Shaft of a 6000 rpm servo motor. Zero is the mounting face, plus is toward the encoder.

- Output end: 19 h6 from −40, keyway for a 6 x 6 key, M6 thread in the tip.
- Rubber seal for a 20 mm shaft, −2.4 to 1.6, slipped on from the tip.
- Bearing 20 x 47 x 14 at 3.2 to 17.2, also from the tip; it holds the shaft both ways.
- Bearing 15 x 35 x 11 at 64.5 to 75.5, pushed forward by a 60 N spring.
- Rotor sheets at 23.5 to 61.5, with a 2 mm ring at each end, from the rear. Bore 22; the sheets have a tab 2.95 wide and 1 high, in line with the output key.
- Encoder hub at 76.5 to 84.5, its bore ending at 82.5, centred without play, drawn on by an M3 screw.
- Loads: 392 N across at −35, thrust 147 N, torque 8.36 N m.
- 100,000 a year.

Bending peaks around the front bearing, and the sharpest notch there is the 19 mm circlip groove: 392 × 38.2 / 673 = 22 MPa. Plain C45 carries that easily, and its seal track can be induction hardened against the lip.

A 26 mm collar divides the shaft, so parts go on from both ends. The front bearing stops against it, and a circlip groove on the bearing's other side holds thrust the opposite way. The seal track is 19.9 mm, a little under the 20.01 journal, so the bearing passes without scoring it. A short ramp leads the seal's lip up from 19 mm.

The rotor's seat is knurled to 22.04 mm for a press fit. A keyway 3 mm wide and 1.2 deep guides the tabs and runs out to the rear. The output keyway is open at the tip.

A 1:10 taper centres the encoder hub without play. The shaft is turned from both ends, and output end, journals, seal track and taper are ground between centres, with undercuts at both bearing shoulders for the wheel. On the seal track the wheel plunges straight in, since a spiral left by turning would pump oil past the lip.

CAD program (CadQuery, mm):

```python
"""Shaft."""

import math
import cadquery as cq

CHAMFER, EDGE_BREAK = 0.5, 0.3
FRAME_Z = 21.5
REAR_Z = 63.5
FRONT_BEARING, FRONT_BEARING_Z = (20, 47, 14), 3.2  # 6204, held both ways on the shaft by collar and circlip
REAR_BEARING, REAR_BEARING_Z = (15, 35, 11), 64.5  # 6202, pressed on the shaft; its outer ring slides in the housing
JOURNAL_PRESS = 0.01
CIRCLIP_GROOVE_D = 19
CIRCLIP_GROOVE_W = 1.3
SEAL_TRACK_D, SEAL_LEAD_Z, SEAL_LEAD_L = 19.9, -2.7, 0.8  # 20 h11, so that the bearing passes without scoring it
SHAFT_D, SHAFT_L = 19, 40
KEYWAY_W = 6
KEYWAY_DEPTH = 3.5
KEYWAY_L = 25
TIP_THREAD, TIP_THREAD_DEPTH, TIP_SINK_D = 6, 10, 7.4
COLLAR_D, CORE_SEAT_D, CORE_PRESS, REAR_SHOULDER_D = 26, 22, 0.04, 20  # knurled seat
CORE_KEY_W = 3
CORE_KEY_DEPTH = 1.2
UNDERCUT_W, UNDERCUT_DEPTH = 1.3, 0.2
STUB_D, STUB_TAPER, STUB_END, STUB_THREAD, STUB_THREAD_DEPTH = 10, 1 / 10, 82, 3, 7  # the taper centres the encoder hub without play
ROW_L = 19
BALANCE_T = 2
PITCH = {2: 0.4, 2.5: 0.45, 3: 0.5, 4: 0.7, 6: 1}
TAP_DRILL = {2: 1.6, 2.5: 2.05, 3: 2.5, 4: 3.3, 6: 5}
DRILL_POINT, THREAD_RUNOUT = 140, 1.75  # run-out in pitches
ROTOR_Z = (FRAME_Z + REAR_Z) / 2 - ROW_L
ROTOR_END = ROTOR_Z + 2 * ROW_L
CIRCLIP_GROOVE_Z = FRONT_BEARING_Z - CIRCLIP_GROOVE_W
COLLAR_Z = FRONT_BEARING_Z + FRONT_BEARING[2]
WAVE_Z = REAR_BEARING_Z + REAR_BEARING[2]


def lean(depth, degrees):
    return depth * math.tan(math.radians(degrees))


def stub_r(z):
    return (STUB_D - STUB_TAPER * (z - WAVE_Z)) / 2


def revolved(*points):
    """A solid from (radius, z) points, revolved about z."""
    return cq.Workplane("XZ").polyline(points).close().revolve(360, (0, 0, 0), (0, 1, 0))


def drill_depth(d, depth):
    """The full-diameter depth of the tap drill under a blind thread."""
    return round(depth + THREAD_RUNOUT * PITCH[d], 1)


def tapped_hole(d, depth, sink_d):
    """A blind thread at its major diameter over its tap drill, with a 60 degree countersink, from z = 0 down."""
    r, drill_r, sink_r = d / 2, TAP_DRILL[d] / 2, sink_d / 2
    drill_end = -drill_depth(d, depth)
    return revolved((0, 0), (sink_r, 0), (r, -lean(sink_r - r, 60)), (r, -depth), (drill_r, -depth),
                    (drill_r, drill_end), (0, drill_end - lean(drill_r, 90 - DRILL_POINT / 2)))


def shaft_profile():
    """(radius, z) from the tip to the encoder end."""
    r, front, rear = SHAFT_D / 2, (FRONT_BEARING[0] + JOURNAL_PRESS) / 2, (REAR_BEARING[0] + JOURNAL_PRESS) / 2
    track, collar, seat, shoulder = SEAL_TRACK_D / 2, COLLAR_D / 2, (CORE_SEAT_D + CORE_PRESS) / 2, REAR_SHOULDER_D / 2
    seat_end, stub_end = ROTOR_END + BALANCE_T, STUB_END - CHAMFER
    return [(r - CHAMFER, -SHAFT_L), (r, CHAMFER - SHAFT_L), (r, SEAL_LEAD_Z), (track, SEAL_LEAD_Z + SEAL_LEAD_L), (track, FRONT_BEARING_Z),
            (front, FRONT_BEARING_Z + CHAMFER), (front, COLLAR_Z), (collar - EDGE_BREAK, COLLAR_Z), (collar, COLLAR_Z + EDGE_BREAK),
            (collar, ROTOR_Z - BALANCE_T), (seat, ROTOR_Z - BALANCE_T), (seat, seat_end), (shoulder, REAR_BEARING_Z), (rear, REAR_BEARING_Z),
            (rear, WAVE_Z - CHAMFER), (rear - CHAMFER, WAVE_Z), (stub_r(WAVE_Z), WAVE_Z), (stub_r(stub_end), stub_end), (stub_r(stub_end) - CHAMFER, STUB_END)]


def make_washer(outer_d, inner_d, thickness):
    return cq.Workplane("XY").circle(outer_d / 2).circle(inner_d / 2).extrude(thickness)


shaft = revolved((0, -SHAFT_L), *shaft_profile(), (0, STUB_END))

# undercuts for the grinding wheel at both bearing shoulders
for d, z in ((FRONT_BEARING[0], COLLAR_Z - UNDERCUT_W), (REAR_BEARING[0], REAR_BEARING_Z)):
    shaft = shaft.cut(make_washer(d + 2, d - 2 * UNDERCUT_DEPTH, UNDERCUT_W).translate((0, 0, z)))

shaft = shaft.cut(make_washer(COLLAR_D, CIRCLIP_GROOVE_D, CIRCLIP_GROOVE_W).translate((0, 0, CIRCLIP_GROOVE_Z)))

core_key = (
    cq.Workplane("ZX", origin=(0, CORE_SEAT_D / 2 - CORE_KEY_DEPTH, REAR_BEARING_Z))
    .slot2D(2 * (REAR_BEARING_Z - ROTOR_Z) + CORE_KEY_W, CORE_KEY_W)
    .extrude(2 * CORE_KEY_DEPTH)
)
keyway = (
    cq.Workplane("ZX", origin=(0, SHAFT_D / 2 - KEYWAY_DEPTH, -SHAFT_L))
    .slot2D(2 * KEYWAY_L, KEYWAY_W)
    .extrude(2 * KEYWAY_DEPTH)
)
shaft = shaft.cut(core_key).cut(keyway)

tip_hole = tapped_hole(TIP_THREAD, TIP_THREAD_DEPTH, TIP_SINK_D).rotate((0, 0, 0), (1, 0, 0), 180)
stub_hole = tapped_hole(STUB_THREAD, STUB_THREAD_DEPTH, STUB_THREAD + 2 * CHAMFER)
shaft = shaft.cut(tip_hole.translate((0, 0, -SHAFT_L))).cut(stub_hole.translate((0, 0, STUB_END)))

result = shaft
```
